Five a year are needed of a small retainer that keeps a swivelling yoke on its pin, in a powered ankle brace.

- The pin is steel, 12 mm in diameter, with an M4 thread 8 mm deep in its end. The end stands 0.1 mm proud of the yoke's hub.
- The hub is anodised aluminium, 18 mm wide, with a steel-backed bush of 12 mm bore and 14 mm outside, flush with its face. The bush's outer edge has a 0.4 mm chamfer there.
- The yoke swivels up to 3 degrees each way against the retainer and pushes on it with up to 250 N.
- A motor mount passes close behind: nothing may stand more than 3 mm from the hub's face.
- It runs dry or with a trace of grease, indoors.

The retainer rubs on steel and anodised aluminium with little grease, so I turn it from phosphor bronze.

Its diameter is 15 mm, enough to cover the whole end of the 14 mm bush and a little of the hub. The ring outside the pin has 63.6 mm², of which the bush's chamfer takes 17.1 mm². On the other 46.5 mm², 250 N presses with about 5.4 MPa.

The room behind sets the thickness. A countersunk M4 screw needs a sink 2.35 mm deep, and the cap is 2.5 mm thick. With the 0.1 mm of play it ends 2.6 mm from the hub, inside the 3 mm allowed, with the screw head flush. The outer edge has a 1.5 mm chamfer on the motor's side. The running face is finished last, after parting off.

The model, in CadQuery:

```python
"""Swivel cap."""

import cadquery as cq

SWIVEL_CAP = (15, 2.5)

SWIVEL_CAP_HOLE = (4.3, 9)

cap = (
    cq.Workplane("XY")
    .circle(SWIVEL_CAP[0] / 2)
    .extrude(SWIVEL_CAP[1])
    .faces(">Z")
    .chamfer(1.5)
    .faces(">Z")
    .workplane(origin=(0, 0, 0))
    .cskHole(*SWIVEL_CAP_HOLE, 90)
)

result = cap
```
